Design the section of a servo motor's body that encloses the holding brake and carries the encoder on its rear. Datum: front joint face and shaft axis, z rearward. The rear joint face is at z 46.

- Front: bracket spigot 74.94 x 2.8 mm, with an O-ring 75 x 1 round its root.
- Brake inside: 62 mm across, three ears to 70 mm, ending at z 35.9.
- Four M3 x 50 screws at (±23.3, ±23.3) clamp this section to the bracket, which takes 7 mm of thread. Their heads are 5.5 mm across and 3 mm high, and must not pass z 46.
- Encoder base: 60 mm disc seated at z 43, pilot 29.94 x 2 mm, three M3 screws on a 53 mm circle at 30°, 150° and 270°.
- Rear cover: lip 74.64 x 2.8 mm with an O-ring 75 x 1 on a 75.18 mm land round its root; M3 x 20 screws entering 6 mm at (22, 36), (-36, 22), (-22, -36), (36, -22).
- Keep a driver's way to 10 mm screw heads at (±31.8, ±31.8). Stay within 80 mm square.
- IP65; 30,000 yearly.

A deep cup with a wall near one end suits die casting in A380, with the joint bores, faces and encoder seat turned afterwards.

The wall is 3 mm thick, from z 40 to 43, and its 30 mm hole centres the encoder. The clamping screws bear on it about 3 mm inside the side wall. A 10 mm wide corbel under each one leads the pull outward. These corbels and the encoder's screw bosses reach forward to z 37, which leaves 1.1 mm to the brake.

Outside draft is only 0.7°. The rear O-ring seat is 76.6 mm across, and this draft leaves about 0.8 mm of wall beside it at the corner scallops. At 1.5° there would be less than 0.2 mm.

The cover's threads are blind, 7.5 mm deep, and lie outside the O-ring, so they open no way in for water. The clamping screws lie inside it.

CAD program (FreeCAD, mm):

```python
"""Brake housing."""

import math

import FreeCAD as App
import Part
from FreeCAD import Vector

HOUSING_AT = 93
COVER_AT = 139
HOUSING_L = COVER_AT - HOUSING_AT
SIDE, FLAT_W, SCALLOP_R, EDGE_R = 80, 52, 7, 2
SCREW_OFFSET, SCREW_RISE = 22, 36
STOCK = 0.5  # left on die castings for machining
LEAD_IN = 0.3
M3_CLEAR = 3.4
BORE_D = 75
SPIGOT_L = 2.8
GLAND_D = 76.6
GLAND_L = 1.3
BOSS_D, CORE_DRAFT, ROOT_R = 7, 3, 1
HOUSING_DRAFT = 0.7
BASE_AT, WALL_T, WALL_HOLE, HOUSING_PCD = 136, 3, 30, 66
WALL_BOSS_H, CORBEL_W = 3, 10
COVER_TAP, COVER_DRILL = 7.5, 10
BASE_PCD = 53

Z = Vector(0, 0, 1)


def polar(radius, angle):
    return radius * math.cos(math.radians(angle)), radius * math.sin(math.radians(angle))


def bolt_circle(pcd, count, first=0):
    return [polar(pcd / 2, first + 360 / count * k) for k in range(count)]


def pinwheel(x, y):
    return [(x, y), (-y, x), (-x, -y), (y, -x)]


def lean(depth, draft):
    return depth * math.tan(math.radians(draft))


COVER_SPOTS = pinwheel(SCREW_OFFSET, SCREW_RISE)
HOUSING_SPOTS = bolt_circle(HOUSING_PCD, 4, 45)
BASE_SPOTS = bolt_circle(BASE_PCD, 3, 30)


def rounded_wire(points):
    """A closed wire in XY through (x, y) or (x, y, fillet)."""
    spans = []
    for k, point in enumerate(points):
        corner = Vector(point[0], point[1], 0)
        if len(point) == 2:
            spans.append([corner])
            continue
        radius = point[2]
        before, after = points[k - 1], points[(k + 1) % len(points)]
        u = (Vector(before[0], before[1], 0) - corner).normalize()
        v = (Vector(after[0], after[1], 0) - corner).normalize()
        half = u.getAngle(v) / 2
        reach = radius / math.tan(half)
        middle = corner + (u + v).normalize() * (radius / math.sin(half) - radius)
        spans.append([corner + u * reach, middle, corner + v * reach])
    edges = []
    for k, span in enumerate(spans):
        edges.append(Part.LineSegment(spans[k - 1][-1], span[0]).toShape())
        if len(span) == 3:
            edges.append(Part.Arc(*span).toShape())
    return Part.Wire(edges)


def turned(*points):
    """A solid revolved about z, through (radius, z) or (radius, z, fillet)."""
    face = Part.Face(rounded_wire(points)).rotated(Vector(0, 0, 0), Vector(1, 0, 0), 90)
    return face.revolve(Vector(0, 0, 0), Z, 360)


def body_outline(inset=0.0, z=0.0):
    """The scalloped square, smaller by inset all round."""
    side, flat = SIDE / 2 - inset, FLAT_W / 2 - inset
    radii = (EDGE_R - inset, SCALLOP_R + inset, EDGE_R - inset)
    quarters = zip(pinwheel(side, flat), pinwheel(flat, flat), pinwheel(flat, side))
    points = [(x, y, r) for quarter in quarters for (x, y), r in zip(quarter, radii)]
    return rounded_wire(points).translated(Vector(0, 0, z))


def corbel_outline(inset, z):
    """The rounded square of a corbel on the x axis, smaller by inset all round."""
    middle, half, radius = HOUSING_PCD / 2 + 1, CORBEL_W / 2 - inset, 1.5 - inset
    points = [(middle + x, y, radius) for x, y in pinwheel(half, half)]
    return rounded_wire(points).translated(Vector(0, 0, z))


def gland(z, way):
    """The mouth of a body bore, from the face at z inward: lead-in, O-ring seat and shoulder."""
    r, lip = GLAND_D / 2, 0.15
    return [(r + lip, z), (r, z + way * LEAD_IN), (r, z + way * GLAND_L), (BORE_D / 2, z + way * GLAND_L)]


def tapped_hole(d, core, thread, drilled):
    """A blind tapped hole down from z = 0, ending in the drill's point."""
    return turned((0, 0), (d / 2, 0), (d / 2, -thread), (core / 2, -thread),
                  (core / 2, lean(core / 2, 20) - drilled), (0, -drilled))


def shared_edges(shape, first, second):
    """The edges of a fused shape along which its two parts meet."""
    found = []
    for e in shape.Edges:
        middle = Part.Vertex(e.valueAt((e.FirstParameter + e.LastParameter) / 2))
        if first.distToShape(middle)[0] < 1e-3 and second.distToShape(middle)[0] < 1e-3:
            found.append(e)
    return found


def housing_casting():
    rear, wall_rear = HOUSING_L + STOCK, BASE_AT - HOUSING_AT + STOCK
    wall_front, mouth = BASE_AT - HOUSING_AT - WALL_T, BORE_D / 2 - 0.3
    part = Part.makeLoft([body_outline(0, -STOCK),
                          body_outline(lean(HOUSING_L + 2 * STOCK, HOUSING_DRAFT), rear)], True, True)
    part = part.cut(turned((0, -STOCK), (mouth, -STOCK), (mouth - lean(wall_front, 1.5), wall_front, 0.8),
                           (WALL_HOLE / 2 - 0.7, wall_front), (WALL_HOLE / 2 - 0.3, wall_rear),
                           (mouth - 0.3, wall_rear, 0.8), (mouth, rear), (0, rear)))

    # bosses for the encoder's screws
    boss_r = BOSS_D / 2 + STOCK
    bosses = [Part.makeCone(boss_r - lean(WALL_BOSS_H, 10), boss_r, WALL_BOSS_H,
                            Vector(x, y, wall_front - WALL_BOSS_H)) for x, y in BASE_SPOTS]
    part = part.fuse(bosses).removeSplitter()
    roots = [e for e in part.Edges
             if abs(e.CenterOfMass.z - wall_front) < 1e-4
             and isinstance(e.Curve, Part.Circle) and abs(e.Curve.Radius - boss_r) < 1e-4]
    part = part.makeFillet(ROOT_R, roots)

    # corbels lead the housing screws' pull into the side wall
    corbel = Part.makeLoft([corbel_outline(lean(WALL_BOSS_H + STOCK, CORE_DRAFT), wall_front - WALL_BOSS_H),
                            corbel_outline(0, wall_front + STOCK)], True, True)
    corbels = [corbel.rotated(Vector(0, 0, 0), Z, 45 + 90 * k) for k in range(4)]
    joined = part.fuse(corbels).removeSplitter()
    roots = shared_edges(joined, part, Part.makeCompound(corbels))
    return joined.makeFillet(ROOT_R / 2 + 0.1, roots)


seat, bore = BASE_AT - HOUSING_AT, BORE_D / 2
part = housing_casting()
part = part.cut(turned((0, -1), (SIDE, -1), (SIDE, 0), *gland(0, 1), (bore, SPIGOT_L + 0.7),
                       (bore - 1, SPIGOT_L + 1.7), (0, SPIGOT_L + 1.7)))
part = part.cut(turned((0, HOUSING_L + 1), (SIDE, HOUSING_L + 1), (SIDE, HOUSING_L), *gland(HOUSING_L, -1), (bore, seat),
                       (WALL_HOLE / 2 + LEAD_IN, seat), (WALL_HOLE / 2, seat - LEAD_IN),
                       (WALL_HOLE / 2, seat - 5), (0, seat - 5)))

holes = [Part.makeCylinder(M3_CLEAR / 2, HOUSING_L, Vector(x, y, 0)) for x, y in HOUSING_SPOTS]
holes += [Part.makeCylinder(3 / 2, HOUSING_L, Vector(x, y, 0)) for x, y in BASE_SPOTS]
cover_hole = tapped_hole(3, 2.5, COVER_TAP, COVER_DRILL)
holes += [cover_hole.translated(Vector(x, y, HOUSING_L)) for x, y in COVER_SPOTS]

result = part.cut(holes).removeSplitter()
Part.show(result)
```
